Behind a crawler's camera beam, this part closes the rear camera's housing and holds camera, lamps and socket. Positions are sideways and up from the beam's pivot axis. The housing's opening spans ±28.5 and -28 to 8, with corners of 3.2 mm and an O-ring round it, and M2.5 threads at ±34, -27 and 7. The beam to be covered reaches ±44 and from -16 to 19.5, with 6 mm bevels at the top corners; the housing between its sides reaches ±39 and down to -34, with bottom corners of 4 mm. A 55 x 13 lamp board, giving off 5 W, has LEDs at ±22, 1 and M2 holes at ±11, 1. The camera, at 0, -17, has a 12 mm lens 6.5 long and M2 holes on a 15 mm square. Panes are 16 x 2 nominal, 15.9 across, and glued in. An M10 socket with a flat 4.5 mm off its axis and a 10 x 1 O-ring under its flange sits at -18.5, -17; its plug, a quarter turn anticlockwise from the flat as seen from outside, must point left and 30 degrees down. Outside is 5 m of water, inside plain air. Yearly number: 150.

Water presses inward here, so the panes go in from outside, into 16 mm seats 2.5 deep, and are pushed onto their ledges. The plate is aluminium because it also has to carry off the lamps' 5 W. It is milled.

It is 8 mm thick, with a 1.5 mm pilot that fits the housing's opening with 0.1 mm all round. The lamp board screws flat onto that pilot, which is its path for heat; a 9 mm recess gives its solder joints room. Light leaves through 10 mm holes. The lens has a 12.5 mm hole and ends 0.5 mm short of its pane.

The socket's hole is D-shaped and turned so that the plug can only point left and down. Around it the wall is thinned to 2.5 mm from behind, for the nut. Four screw heads sink 3 mm, and a 1.5 mm chamfer runs round the outer edge.

CAD program (build123d, mm):

```python
"""Rear bezel. From the beam's pivot axis, x runs to the right and y up; z runs to the rear from the housing's face. REAR_LAMP_Z and REAR_CAMERA_Z are heights, along y."""

import math
from build123d import *

CUT = Mode.SUBTRACT
SIDES = (-1, 1)  # left, right
PITCH = {2: 0.4, 2.5: 0.45, 3: 0.5, 4: 0.7, 5: 0.8, 6: 1, 8: 1.25}
TAP_DRILL = {2: 1.6, 2.5: 2.05, 3: 2.5, 4: 3.3, 5: 4.2, 6: 5, 8: 6.8}
CLEAR = {2: 2.4, 2.5: 2.9, 3: 3.4, 4: 4.5, 5: 5.5, 8: 9}
LEAD_IN = 0.4
PLAY = 0.1  # off the pilot, and added to the socket's hole
REBATE_DEPTH = 0.75
SOCKET_THREAD = 10
SOCKET_GLAND = 12.5
SOCKET_FLAT = 4.5
SOCKET_NUT_ROOM = 18
SOCKET_WALL = 2.5
BEAM_HALF = 44
BEAM_TOP = 19.5
BEAM_BEVEL = 6
REAR_BOTTOM = -34
REAR_BEZEL_T = 8
REAR_ROOM = (-28.5, 28.5, -28, 8, 3.2)
REAR_LAMP_Z, REAR_CAMERA_Z = 1, -17
REAR_SOCKET, REAR_SOCKET_TURN = (-18.5, REAR_CAMERA_Z), 210  # its angled plug points left and down
REAR_SCREWS = [(s * 34, z) for s in SIDES for z in (-27, 7)]
REAR_CAMERA_SCREWS = [(-7.5, -7.5), (7.5, -7.5), (-7.5, 7.5), (7.5, 7.5)]
LAMP_Y, REAR_GLASS, REAR_LAMP_HOLE, PILOT_H = 22, (16, 2), 10, 1.5
LAMP_BOARD_SCREW_Y = 11


def plane(axis, at):
    return {"X": Plane.YZ.offset(at), "Y": Plane.XZ.offset(-at), "Z": Plane.XY.offset(at)}[axis]


def spots(side, at, points=((0, 0),)):
    """Places on the face that looks toward side ("+X" to "-Z"), each with its z out of the face."""
    flip = Rot(0, 180 if side in ("-X", "+Y", "-Z") else 0, 0)
    return [plane(side[1], at).location * Pos(u, v) * flip for u, v in points]


def shifted(points, du=0, dv=0):
    return [(u + du, v + dv) for u, v in points]


def outline(points):
    """A polygon; a third number rounds that corner."""
    with BuildSketch(mode=Mode.PRIVATE) as sketch:
        with BuildLine():
            Polyline(*[p[:2] for p in points], close=True)
        make_face()
        for u, v, radius in (p for p in points if len(p) == 3):
            fillet(sketch.vertices().sort_by_distance((u, v, 0))[0], radius)
    return sketch.sketch


def across_u(half):
    return outline([*half, *[(-p[0], *p[1:]) for p in half[::-1]]])


def patch(u0, u1, v0, v1, radius=0, grow=0):
    with BuildSketch(mode=Mode.PRIVATE) as sketch, Locations(((u0 + u1) / 2, (v0 + v1) / 2)):
        size = (abs(u1 - u0) + 2 * grow, abs(v1 - v0) + 2 * grow)
        RectangleRounded(*size, radius + grow) if radius else Rectangle(*size)
    return sketch.sketch


def discs(d, points=((0, 0),)):
    with BuildSketch(mode=Mode.PRIVATE) as sketch, Locations(*points):
        Circle(d / 2)
    return sketch.sketch


def d_shape(d, flat):
    return discs(d) - patch(-d, d, -d, -flat)


def prism(sketch, axis, start, end, mode=Mode.ADD):
    way = {"X": (1, 0, 0), "Y": (0, 1, 0), "Z": (0, 0, 1)}[axis]
    extrude(plane(axis, min(start, end)) * sketch, abs(end - start), dir=way, mode=mode)


def sink(places, profile):
    """Cuts a round hole at each place; profile: (diameter, depth) from the mouth down."""
    points = [(0, 0, 0), *[(d / 2, 0, -depth) for d, depth in profile if d], (0, 0, -profile[-1][1])]
    with Locations(*places):
        add(Solid.revolve(Face(Wire.make_polygon(points)), 360, Axis.Z), mode=CUT)


def drill(places, d, depth):
    sink(places, [(d, 0), (d, depth)])


def seat(places, d, depth):
    sink(places, [(d + 2 * LEAD_IN, 0), (d, LEAD_IN), (d, depth)])


def tap(places, d, depth, fine=None):
    core, end = d - fine if fine else TAP_DRILL[d], depth + 2 * (fine or PITCH[d])
    sink(places, [(d, 0), (d, depth), (core, depth), (core, end), (0, end + core / 2 * math.tan(math.radians(20)))])


def keyed_port(place, wall):
    """A D hole points a socket, and so its angled plug; with the O-ring's recess and room for the nut"""
    extrude(place * d_shape(SOCKET_THREAD + PLAY, SOCKET_FLAT + PLAY / 2), -wall, mode=CUT)
    drill([place], SOCKET_GLAND, REBATE_DEPTH)
    drill([place * Pos(0, 0, -SOCKET_WALL)], SOCKET_NUT_ROOM, wall - SOCKET_WALL)


LAMPS = [(s * LAMP_Y, 0) for s in SIDES]


def lamp_board_seat(z, pilot):
    """The lamp board's threads in a bezel, and room for its solder joints."""
    tap(spots("-Z", -pilot, [(s * LAMP_BOARD_SCREW_Y, z) for s in SIDES]), 2, 3.2)
    drill(spots("-Z", -pilot, [(0, z)]), 9, 2.5)


with BuildPart() as bezel:
    prism(across_u([(BEAM_HALF, REAR_BOTTOM, 9), (BEAM_HALF, BEAM_TOP - BEAM_BEVEL), (BEAM_HALF - BEAM_BEVEL, BEAM_TOP)]), "Z", 0, REAR_BEZEL_T)
    chamfer(bezel.edges().group_by(Axis.Z)[-1], 1.5)
    prism(patch(*REAR_ROOM, grow=-PLAY), "Z", -PILOT_H, 0)
    lamp_board_seat(REAR_LAMP_Z, PILOT_H)
    lamps, lens = spots("+Z", REAR_BEZEL_T, shifted(LAMPS, 0, REAR_LAMP_Z)), spots("+Z", REAR_BEZEL_T, [(0, REAR_CAMERA_Z)])
    seat(lamps + lens, REAR_GLASS[0], REAR_GLASS[1] + 0.5)  # this housing isn't filled under pressure, and the water presses its panes onto their seats
    drill(lamps, REAR_LAMP_HOLE, REAR_BEZEL_T + PILOT_H)
    drill(lens, 12.5, REAR_BEZEL_T + PILOT_H)
    tap(spots("-Z", -PILOT_H, shifted(REAR_CAMERA_SCREWS, 0, REAR_CAMERA_Z)), 2, 4.7)
    keyed_port(Pos(*REAR_SOCKET, REAR_BEZEL_T) * Rot(0, 0, REAR_SOCKET_TURN), REAR_BEZEL_T + PILOT_H)
    sink(spots("+Z", REAR_BEZEL_T, REAR_SCREWS), [(5.2, 0), (5.2, 3), (CLEAR[2.5], 3), (CLEAR[2.5], REAR_BEZEL_T)])

result = bezel.part
```
